In a motor burette this piece carries the lift of a screw drive up to the piston. Heights run from its underside, on its vertical axis.

- Below, it stands on a bronze nut whose spigot, 11.04 mm across and 10 mm high, enters it.
- The 8 mm lead screw turns inside it and reaches 64 mm up at the bottom of the 60 mm stroke.
- Above, it takes the piston rod's head: 8 mm across, 3.05 mm high, underside at 94 mm, bottom edge chamfered 0.5 mm and top edge 0.4 mm, under a 4.4 mm neck. The head arrives level from the rear and may stand 1 mm high or low.
- At the bottom of the stroke everything must stay below 101.5 mm. From there up it runs in a 17 mm bore.
- A fixed rubber wiper with a 14.4 mm hole rubs on it, at 86 mm at the bottom of the stroke and at 26 mm at the top.
- The drive stalls at 400 N, pushing or pulling.
- Titrant may drip on it. 1,500 a year.

The screw has to disappear inside, so the rod is a tube round it and the load stays on the screw's axis. I turn it from 15 mm bright stainless 303. The bar's surface suits the wiper, and 1 mm stays free all round in the 17 mm bore.

An 8.5 mm bore, 67 mm deep, ends 3 mm beyond the screw. Its mouth is opened to 11 mm as a press seat for the nut's spigot.

The top is milled with a T-slot 9 mm wide and 3.3 mm high, under a 5.4 mm neck slot. In a pull the head bears on about 6 mm², so 400 N gives some 68 MPa. The lips above the slot are 3.2 mm thick. Toward the rear, floor and roof flare at 15 degrees and open about 1 mm each, which catches a head that stands 1 mm off. The rod ends at 100.5 mm, 1 mm under the limit.

CAD program (OpenSCAD, mm):

```openscad
// Push rod.

$fn = 96;
eps = 0.01;

LEAD_IN = 0.4;
CARRIAGE_Z = 41;
CARRIAGE_H = 10;
NUT_FLANGE = [28, 3];
NUT_SPIGOT = [11, 10];
PUSH_D = 15;
PUSH_BORE = 8.5;
PUSH_BORE_L = 67;
PUSH_Z = CARRIAGE_Z + CARRIAGE_H + NUT_FLANGE[1];
CLAW_Z = 148;
CLAW_SLOT = [9, 3.3];
CLAW_NECK = 5.4;
CLAW_H = 6.5;
CLAW_FLARE = 15;
CLAW_FLARE_Y = 6.5;
CLAW_CUTTER_D = 7;  // thanks to the chamfers on the head, the slot's rear mouth takes one that stands 1.5 high or low

CLAW = CLAW_Z - PUSH_Z;
top = CLAW + CLAW_H;

module body() {
    rotate_extrude()
        polygon([
            [0, 0],
            [PUSH_D / 2, 0],
            [PUSH_D / 2, top - 0.5],
            [PUSH_D / 2 - 0.5, top],
            [0, top]
        ]);
}

// A drilled bore, ending in the drill's cone, and the nut's seat with a lead-in at its mouth.
module bore() {
    seat_r = NUT_SPIGOT[0] / 2;
    seat_l = NUT_SPIGOT[1] + 1;
    rotate_extrude()
        polygon([
            [0, -eps],
            [seat_r + LEAD_IN + eps, -eps],
            [seat_r, LEAD_IN],
            [seat_r, seat_l],
            [PUSH_BORE / 2, seat_l],
            [PUSH_BORE / 2, PUSH_BORE_L],
            [0, PUSH_BORE_L + PUSH_BORE / 2 / tan(59)]
        ]);
}

module slot(length, d) {
    hull()
        for (side = [-1, 1])
            translate([side * (length - d) / 2, 0])
                circle(d = d);
}

// The cutter's outline, carried rearward and up at the flare's angle.
module flare() {
    multmatrix([
        [1, 0, 0, 0],
        [0, 1, 1 / tan(CLAW_FLARE), CLAW_FLARE_Y],
        [0, 0, 1, 0],
        [0, 0, 0, 1]
    ])
        translate([0, 0, -eps])
            linear_extrude(CLAW_CUTTER_D * sin(CLAW_FLARE) + eps)
                slot(CLAW_SLOT[0], CLAW_CUTTER_D);
}

module claw() {
    // T-slot for the piston rod's head
    translate([-CLAW_SLOT[0] / 2, -PUSH_D, CLAW])
        cube([CLAW_SLOT[0], 2 * PUSH_D, CLAW_SLOT[1]]);
    translate([-CLAW_NECK / 2, -PUSH_D, CLAW])
        cube([CLAW_NECK, 2 * PUSH_D, CLAW_H + eps]);

    // floor and roof flare toward the rear
    translate([0, 0, CLAW])
        mirror([0, 0, 1])
            flare();
    translate([0, 0, CLAW + CLAW_SLOT[1]])
        flare();
}

difference() {
    body();
    bore();
    claw();
}
```
